A drone's arm folds down by 100 degrees, and this part is the moving half of its hinge. Take the closed joint's plane and the arm tube's axis as datum. The 40 mm tube starts 8.6 mm outboard, behind a 36 mm lead guide. The fixed half has a flat face in the joint's plane, a flat underside 23 mm below the axis for the fold to stop on, and a fork 12.1 mm wide. Its 8 mm pin lies 10 mm inboard and 33 mm below the axis, in two bronze bushes of 10 mm with flanges 1 mm thick. A latch lever 12 mm wide hooks an eccentric catch pin, whose 7 and 4 mm journals turn 14 mm outboard and 32.5 mm above the axis. Its safety trigger snaps under a 3 mm pin at 66 and 28 mm. Rotor thrust of 220 N acts 495 mm beyond the fold pin. Yearly need: 720, for wet outdoor use.

Thrust gives 220 × 0.495 = 109 N m. As the pin lies below the tube, this moment presses the end faces together. With the pressure taken at the tube's axis, the pin sees 109 / 0.033 = 3.3 kN, or about 38 MPa on the two bushes.

The sleeve, its rib above and its rib below share one cross-section, so I extrude it in 6061-T6, saw slices, and bore and mill them. The lower rib becomes a 10 mm tongue, which fills the fork with the bush flanges on. Its heel meets the fixed half at 100 degrees. The upper rib is slotted 12.3 mm wide for the lever, which leaves cheeks for the catch pin and the trigger's keeper pin.

The tube sits in a 40.2 mm bore, 63 mm deep. Two M4 screws pinch a 1.6 mm slit, and a cross hole reamed to 5.03 mm at 50 mm sets the tube's angle.

The part in OpenSCAD (millimetres):

```openscad
// Outer hinge half.

$fn = 144;

CLEAR_M4 = 4.5;  // clearance hole, ISO 273 medium
LEAD_IN = 0.5;
TIGHT = 0.02;  // a reamed hole under a pin that is pressed in
SNUG = 0.03;   // and over one that slips in
FITTED = 5 + SNUG;  // reamed for the close-tolerance M5 bolts that set each motor upright to 0.35 degrees
TUBE_PLAY = 0.2;  // seats take drawn tube at its upper limit, +0.15 in EN 754-7
TUBE_D = 40;
TUBE_SEAT = TUBE_D + TUBE_PLAY;
SLEEVE_D = 45;
SLEEVE_FLAT = 21.5;
SLEEVE_L = 70;
SLEEVE_HOLE = 36;
SLEEVE_STOP = 7;
SPINE = 23;
RIB_W = 24;
RIB_LOW = -45;
RIB_HIGH = 40;
LUG_ROOT_R = 5.5;
CROSS_BOLT = 50;
PINCH_X = [47, 60];
PINCH_Z = -27.5;
PINCH_LOW = -32.5;
SLIT_W = 1.6;
SLIT_END = 46;
SLIT_R = 25;
FOLD_PIN = [-10, -33];
TONGUE_W = 10;
TONGUE_R = 9;
TONGUE_END = 21;
HEEL = [3, 9.5];
FOLD = 100;
BUSH_D = 10;
LATCH_FORK = 12.3;
CATCH = [14, 33];
CATCH_THROW = 0.5;
CATCH_JOURNAL = 7;
CATCH_LUG_R = 6.5;
KEEPER = [66, 28];
KEEPER_D = 3;
KEEPER_LUG_R = 4;
eps = 0.01;

function polar(r, angle) = r * [cos(angle), sin(angle)];
function xy(c) = [c[0], c[1]];
function unit(v) = v / norm(v);

// The arc of radius r that rounds corner q between its neighbours p and n.
function corner_arc(p, q, n, r) =
    let (
        u = unit(p - q),
        v = unit(n - q),
        half = acos(u * v) / 2,
        centre = q + unit(u + v) * r / sin(half),
        start = q + u * r / tan(half) - centre,
        a = atan2(start[1], start[0]),
        sweep = (cross(u, v) < 0 ? 1 : -1) * (180 - 2 * half),
        steps = ceil($fn * abs(sweep) / 360)
    )
    [for (i = [0:steps]) centre + polar(r, a + sweep * i / steps)];

// A face through corners [u, v], or [u, v, radius] where they are rounded.
module outline(corners) {
    count = len(corners);
    polygon([
        for (i = [0:count - 1])
            let (c = corners[i])
            each (len(c) > 2
                ? corner_arc(xy(corners[(i + count - 1) % count]), xy(c), xy(corners[(i + 1) % count]), c[2])
                : [c])
    ]);
}

// Extrudes an outline of [x, z] to both sides of y = 0.
module side_cut(width) {
    rotate([90, 0, 0])
        linear_extrude(width, center = true)
            children();
}

// A hole from y = 0 towards +y (way = 1) or -y (way = -1).
module hole(point, way, d, depth) {
    translate([point[0], 0, point[1]])
        rotate([-90 * way, 0, 0])
            cylinder(d = d, h = depth);
}

module cross_hole(point, d, length = 80) {
    translate([point[0], 0, point[1]])
        rotate([90, 0, 0])
            cylinder(d = d, h = length, center = true);
}

// The extrusion that the hinge is cut from, as [y, z].
module hinge_section() {
    difference() {
        union() {
            intersection() {
                circle(d = SLEEVE_D);
                square([2 * SLEEVE_FLAT, SLEEVE_D + 1], center = true);
            }
            translate([-RIB_W / 2, RIB_LOW])
                square([RIB_W, RIB_HIGH - RIB_LOW]);
        }
        circle(d = SLEEVE_HOLE);
    }
}

function pinch_lug() =
    let (a = PINCH_X[0] - 6, b = PINCH_X[1] + 6)
    [[a - 4, -SPINE, LUG_ROOT_R], [a, PINCH_LOW, 3], [b, PINCH_LOW, 3], [SLEEVE_L, -SPINE]];

// A conical lead-in that opens a bore of diameter d, from z = 0 up.
module lead_in(d) {
    translate([0, 0, -eps])
        cylinder(r1 = d / 2 + LEAD_IN + eps, r2 = d / 2 - eps, h = LEAD_IN + 2 * eps);
}

// The tube's seat, slit, pinch screws and cross bolt.
module sleeve_features() {
    translate([SLEEVE_STOP, 0, 0])
        rotate([0, 90, 0])
            cylinder(d = TUBE_SEAT, h = SLEEVE_L - SLEEVE_STOP + 1);
    translate([SLEEVE_L, 0, 0])
        rotate([0, -90, 0])
            lead_in(TUBE_SEAT);
    rotate([0, 90, 0])
        lead_in(SLEEVE_HOLE);
    side_cut(SLIT_W)
        hull()
            for (x = [SLIT_END, SLIT_END + SLEEVE_L])
                translate([x, -TUBE_D / 2 + 1 - SLIT_R])
                    circle(SLIT_R);
    for (x = PINCH_X) {
        hole([x, PINCH_Z], 1, CLEAR_M4, RIB_W);
        hole([x, PINCH_Z], -1, 4, RIB_W);
    }
    cross_hole([CROSS_BOLT, 0], FITTED);
}

CATCH_AXIS = [CATCH[0], CATCH[1] - CATCH_THROW];

// The folding half: a tongue whose heel stops the fold, and forks for the catch pin and the trigger's keeper.
module outer_hinge() {
    px = FOLD_PIN[0];
    pz = FOLD_PIN[1];
    cx = CATCH_AXIS[0];
    cz = CATCH_AXIS[1];
    kx = KEEPER[0];
    kz = KEEPER[1];
    r = CATCH_LUG_R;
    k = KEEPER_LUG_R;
    touch = FOLD_PIN + polar(-SPINE - pz, 90 + FOLD);
    along = polar(1, 180 + FOLD);
    heel = [for (d = HEEL) touch + along * d];

    difference() {
        union() {
            difference() {
                intersection() {
                    rotate([90, 0, 90])
                        linear_extrude(SLEEVE_L)
                            hinge_section();
                    side_cut(SLEEVE_D)
                        outline(concat([
                            [SLEEVE_L, SPINE],
                            [SLEEVE_L, kz + k, k - 0.5],
                            [kx - k + 1, kz + k, k - 0.5],
                            [kx - k - 5, SPINE, LUG_ROOT_R],
                            [cx + r + 8, SPINE, LUG_ROOT_R],
                            [cx + r - 1, cz + r, r],
                            [cx - r + 1, cz + r, r],
                            [4.5, SPINE, LUG_ROOT_R],
                            [0, SPINE],
                            [0, -SPINE]
                        ], pinch_lug()));
                }
                translate([-1, -LATCH_FORK / 2, SPINE])
                    cube([SLEEVE_L + 2, LATCH_FORK, 50 - SPINE]);
            }
            side_cut(TONGUE_W)
                outline([
                    [0, 1 - SPINE],
                    [0, pz + TONGUE_R],
                    [px - TONGUE_R, pz + TONGUE_R, TONGUE_R],
                    [px - TONGUE_R, pz - 1],
                    heel[0],
                    heel[1],
                    [px + 7, heel[1][1], 7],
                    [TONGUE_END - 3, -SPINE, LUG_ROOT_R],
                    [TONGUE_END, -SPINE],
                    [TONGUE_END, 1 - SPINE]
                ]);
        }
        sleeve_features();
        cross_hole(FOLD_PIN, BUSH_D);
        hole(CATCH_AXIS, -1, CATCH_JOURNAL, RIB_W);
        hole(CATCH_AXIS, 1, 4 + SNUG, RIB_W);
        cross_hole(KEEPER, KEEPER_D - TIGHT);
    }
}

outer_hinge();
```
